Background: thin leaves, standing side by side, shape a 6 MV treatment beam. This one serves the drive rows 25 mm above and below mid-height. 16,000 a year.

- Pitch 1.75 mm at mid-height. The source is 350 mm above mid-height. The leaves fan out from a point 3 mm beside it, so that no gap looks at the source.
- Two guides, 4 mm thick and 70 mm apart from middle to middle, hold it. Their grooves are 1.04 mm wide, with round bottoms 90.8 mm apart and mouths 86.6 mm apart.
- The leaf slides 70 mm, and must stop against the rear guide's outer face when fully out.
- A 1 mm spindle enters from the tail. Its nut is 8 × 3.6 × 1.45 mm and must be held in the leaf.
- The drive gives 15 N, in any attitude.
- The edge must be equally sharp at every position, from 70 mm short of the beam's axis to 52 mm past it.
- At most 2% of the beam should pass.

Neighbouring leaves must nearly touch over their whole height, so the section follows the fan: 1.45 mm thick near the top, 1.88 near the bottom, with a gap of 0.09 mm. Stainless sheet is laser-cut to the outline, then ground to the taper.

Each long edge ends in a tongue 0.98 mm thick and 2 mm high, which runs in its groove with 0.06 mm of play. The leaf is 155 mm long and 90 high. Its tip has a radius of 170 mm, so the edge ray is a tangent wherever it stands.

Two slots, 2 mm high and 84 long, start at the tail, 25 mm above and below the middle. Either takes the spindle, so one leaf serves both rows. A cross slot takes the nut's push and pull; it is open on both faces, so the nut is also glued in. A 4 × 2 mm lug on the tail ends the stroke.

The leaf weighs about 2 N against 15. The weak point is absorption: 90 mm of steel passes about 13%, so the 2% is missed; it needs a denser alloy.

The model, in CadQuery:

```python
"""Leaf C, lying on its side: y points up to the source, from mid-height."""

import math
import cadquery as cq

TARGET_H = 1000
LEAF_PITCH = 1.75
LEAF_GAP = 0.09
LEAF_L = 155
LEAF_HIGH = 90
LEAF_TIP_R = 170
LEAF_H = 650
LEAF_FOCUS = TARGET_H - LEAF_H
TONGUE_T = 0.98
TONGUE_HIGH = 2
LEAF_LUG = (4, 2)
LEAF_TRAVEL = 70
LEAF_ROW_PITCH = 10
LEAF_NUT = (8, 3.6, 1.45)


def both(half):
    return -half, half


def mirrored(*half):
    """An outline from its right half, listed from the bottom up."""
    return [*half, *((-x, y) for x, y in half[::-1])]


def leaf_half_thickness(high):
    return (LEAF_PITCH * (1 - high / LEAF_FOCUS) - LEAF_GAP) / 2


def leaf_outline(row):
    """The tip lies at x = 0. The upper or the lower slot takes the lead screw, and its cross slot the nut; the lug on the tail ends the stroke."""
    sag = LEAF_TIP_R - math.sqrt(LEAF_TIP_R ** 2 - (LEAF_HIGH / 2) ** 2)
    highs = both((row + 0.5) * LEAF_ROW_PITCH)
    slots = (
        cq.Workplane("XY")
        .pushPoints([(LEAF_L, high) for high in highs])
        .box(2 * (LEAF_TRAVEL + 14), 2, 2 * LEAF_PITCH)
    )
    cross_slots = (
        cq.Workplane("XY")
        .pushPoints([(LEAF_L - LEAF_LUG[0] - LEAF_NUT[0] / 2, high) for high in highs])
        .box(LEAF_NUT[0] + 0.04, LEAF_NUT[1] + 0.04, 2 * LEAF_PITCH)
    )
    return (
        cq.Workplane("XY")
        .moveTo(sag, LEAF_HIGH / 2)
        .threePointArc((0, 0), (sag, -LEAF_HIGH / 2))
        .lineTo(LEAF_L, -LEAF_HIGH / 2)
        .lineTo(LEAF_L, LEAF_HIGH / 2 + LEAF_LUG[1])
        .lineTo(LEAF_L - LEAF_LUG[0], LEAF_HIGH / 2 + LEAF_LUG[1])
        .lineTo(LEAF_L - LEAF_LUG[0], LEAF_HIGH / 2)
        .close()
        .extrude(LEAF_PITCH, both=True)
        .cut(slots)
        .cut(cross_slots)
    )


row = 2

shoulder = LEAF_HIGH / 2 - TONGUE_HIGH
result = (
    cq.Workplane("ZY")
    .polyline(mirrored(
        (TONGUE_T / 2, -LEAF_HIGH),
        (TONGUE_T / 2, -shoulder),
        *((leaf_half_thickness(high), high) for high in both(shoulder)),
        (TONGUE_T / 2, shoulder),
        (TONGUE_T / 2, LEAF_HIGH),
    ))
    .close()
    .extrude(LEAF_L + 1, both=True)
    .intersect(leaf_outline(row))
)
```
